Sixty thousand small toy motors a year need a pinion that a child can push onto their plain 1 mm shaft, which stands 4.4 mm out of the motor's face; a 4 mm boss there is 0.6 mm high. It drives a 36-tooth crown gear of module 0.5 at a ratio of 4.5, whose axis crosses the shaft's line squarely 11.97 mm from the motor's face, with teeth at radii of 8.6 to 9.8 mm, a pitch plane 2.15 mm from the shaft's axis and a disc face 2.9 mm from it. The pinion runs at 14,000 rpm with 0.066 mN m and must neither slip nor creep along the shaft.

A ratio of 4.5 from 36 teeth asks for 8. So few teeth have weak roots, so they are shifted outward by 0.3 of a module. That puts the pitch plane at 2 + 0.15 = 2.15 mm, as asked, and the tips at 2.63 mm, 0.27 clear of the disc.

The pinion is 3.8 mm long: a 3 mm bore and a closed end of 0.8 mm. The shaft bottoms in it, which sets the pinion at 1.4 to 5.2 mm from the motor's face without a gauge. The crown teeth lie at 2.2 to 3.4 mm, well inside that.

Acetal, injection moulded, suits the fast, light mesh. The bore is 0.98 mm with three crush ribs that are 0.1 mm tight, so the grip doesn't depend on the last hundredth of the moulding. About 1 mm of material is left between bore and tooth roots.

CAD program (OpenSCAD, mm):

```openscad
// Motor pinion. z = 0 is its open end, 1.4 mm from the motor's face; z points away from the motor.

$fn = 96;

CRUSH = 0.2;  // a push fit's usual tightness over its ribs, whose crests yield; the pinion's small bore takes half
RIB = 0.4;
TIGHT = 0.02;  // a bore that is pressed on a plain round shaft is so much under it
LEAD_IN = 0.3;
MODULE = 0.5;
PRESSURE_ANGLE = 20;
BACKLASH = 0.14;  // off the wheel's teeth, so that its pinion keeps full tips
SHIFT = 0.3;  // plus on pinions, minus on their wheels
MOTOR_TEETH = 8;
MOTOR_SHAFT = 1;
PINION_L = 3;
PINION_FLOOR = 0.8;  // the shaft bottoms in the pinion
FLANK_STEPS = 16;

function polar(r, angle) = r * [cos(angle), sin(angle)];

// Points on the arc from a through b to c, which is less than a half turn.
function arc(a, b, c, steps = FLANK_STEPS) =
    let (
        u = b - a,
        v = c - a,
        centre = a + [v.y * (u * u) - u.y * (v * v), u.x * (v * v) - v.x * (u * u)] / (2 * cross(u, v)),
        from = a - centre,
        to = c - centre,
        start = atan2(from.y, from.x),
        sweep = (atan2(to.y, to.x) - start + 540) % 360 - 180
    )
    [for (i = [0 : steps]) centre + polar(norm(from), start + sweep * i / steps)];

// Sharp ribs from z = 0 up that yield as a fit goes home: their crests stand inside a hole of that size.
module crush_ribs(across, count, length, crush = CRUSH) {
    for (k = [0 : count - 1])
        rotate(k * 360 / count)
            translate([(across - crush) / 2 + RIB, 0, 0])
                linear_extrude(length)
                    circle(RIB, $fn = 4);
}

// A hole with a lead-in, from z = 0 up.
module socket(diameter, depth, lead_in = LEAD_IN) {
    r = diameter / 2;
    rotate_extrude()
        polygon([
            [0, -LEAD_IN], [r + lead_in, -LEAD_IN], [r + lead_in, 0],
            [r, lead_in], [r, depth], [0, depth]
        ]);
}

// A hole from z = 0 up that is tight all round; three crush ribs take up the moulding's scatter.
module tight_socket(diameter, depth, crush = CRUSH) {
    difference() {
        socket(diameter - TIGHT, depth);
        translate([0, 0, 2 * LEAD_IN])
            crush_ribs(diameter, 3, depth, crush);
    }
}

// An involute gear's outline, with a tooth on +x.
module teeth(count, shift = 0) {
    pitch = MODULE * count / 2;
    alpha = PRESSURE_ANGLE;
    base = pitch * cos(alpha);
    root = pitch + MODULE * (shift - 1.3);
    tip = pitch + MODULE * (shift + 0.95);
    thickness = MODULE * (PI / 2 + 2 * shift * tan(alpha)) - BACKLASH * (1 - shift / SHIFT) / 2;

    // half a tooth's angle at radius r
    function half(r) =
        let (roll = acos(min(base / r, 1)))
        (thickness / (2 * pitch) + tan(alpha) - tan(roll)) * 180 / PI - alpha + roll;

    foot = max(base, root);
    middle = foot - root < 0.1 ? (foot + tip) / 2 : foot + 0.3 * (tip - foot);

    polygon([
        for (k = [0 : count - 1])
            let (angle = k * 360 / count)
            each concat(
                arc(polar(root, angle - half(root)), polar(middle, angle - half(middle)), polar(tip, angle - half(tip))),
                arc(polar(tip, angle + half(tip)), polar(middle, angle + half(middle)), polar(root, angle + half(root)))
            )
    ]);
}

difference() {
    linear_extrude(PINION_L + PINION_FLOOR)
        teeth(MOTOR_TEETH, SHIFT);
    tight_socket(MOTOR_SHAFT, PINION_L, CRUSH / 2);
}
```
